The battery's current enters a small quadcopter through this board and divides among four speed controllers, one at each corner of the frame. Datum: craft centre, x along the battery.

- Fixing: four M3 studs, 5 mm long, on a 30.5 mm square. They pass a 0.5 mm spacer under the board and need nearly 3 mm of thread below it.
- Battery plug: XT60, body 8.1 x 15.6 mm, centred at x = -25.5. Its two tails are 4.3 mm across, at y = ±3.6, and are soldered through the board. The plug is pushed from above by hand.
- The frame's tray has a rim from x = -29.3 outward, 0.1 mm below the board, that can support it.
- Each controller has a plus and a minus lead, 20 AWG, soldered on and coming in from its own corner.
- 11.1 V; 10 A a controller, 41 A in all at peak.
- 120 a year.

The plug lies well outside the fixing square, so the board has two parts: a body 36.6 mm square round the four 3.2 mm holes, and a tongue under the plug. The tongue is 16 mm wide, just over the plug's 15.6, and ends at x = -30.3. Its last millimetre lies over the tray's rim, which stops it bending when the pack is pushed home.

The board is 1.6 mm FR4, so the studs keep 5 - 0.5 - 1.6 = 2.9 mm of thread. It is etched with heavy copper for the 41 A.

The plug's tails pass 4.5 mm holes. Each controller has a pair of 1.3 mm holes for its leads, 6.4 mm apart. The pair repeats every quarter turn, so all four controllers can have leads of the same length and the same order of plus and minus. Corners are rounded, 3 mm on the body and 1 mm on the tongue.

The model, in build123d:

```python
"""Distribution board."""

import math
from build123d import *

ARM_ANGLES = (45, 135, 225, 315)
BOARD_PITCH = 30.5  # standard flight-stack pattern
BOARD_HALF, BOARD_T, BOARD_CORNER, BOARD_HOLE = 18.3, 1.6, 3, 3.2
TONGUE_X, TONGUE_W = -30.3, 16
FEED_X, FEED_PLUS_Y, FEED_MINUS_Y, FEED_HOLE = 9.7, 15.2, 8.8, 1.3  # solder pads of the first speed controller
XT_X = -25.5
XT_PITCH = 7.2
XT_HOLE = 4.5


def polar(r, angle):
    return r * math.cos(math.radians(angle)), r * math.sin(math.radians(angle))


def turned(x, y, angle):
    """The point (x, y) turned about the origin."""
    c, s = polar(1, angle)
    return x * c - y * s, x * s + y * c


BOARD_POSTS = [polar(BOARD_PITCH / math.sqrt(2), a) for a in ARM_ANGLES]
XT_PINS = [(XT_X, side * XT_PITCH / 2) for side in (1, -1)]
FEEDS = [turned(FEED_X, y, a - 45) for a in ARM_ANGLES for y in (FEED_PLUS_Y, FEED_MINUS_Y)]
tongue = (TONGUE_X / 2, 0, -TONGUE_X, TONGUE_W)
holes = {XT_HOLE: XT_PINS, FEED_HOLE: FEEDS}

with BuildPart() as board:
    with BuildSketch() as outline:
        RectangleRounded(2 * BOARD_HALF, 2 * BOARD_HALF, BOARD_CORNER)
        square = outline.vertices()
        with Locations(tongue[:2]):
            Rectangle(*tongue[2:])
        fillet([v for v in outline.vertices() if all(v.distance(s) > 0.01 for s in square)], 1)
        with Locations(*BOARD_POSTS):
            Circle(BOARD_HOLE / 2, mode=Mode.SUBTRACT)
        for d, spots in holes.items():
            with Locations(*spots):
                Circle(d / 2, mode=Mode.SUBTRACT)
    extrude(amount=BOARD_T)

result = board.part
```
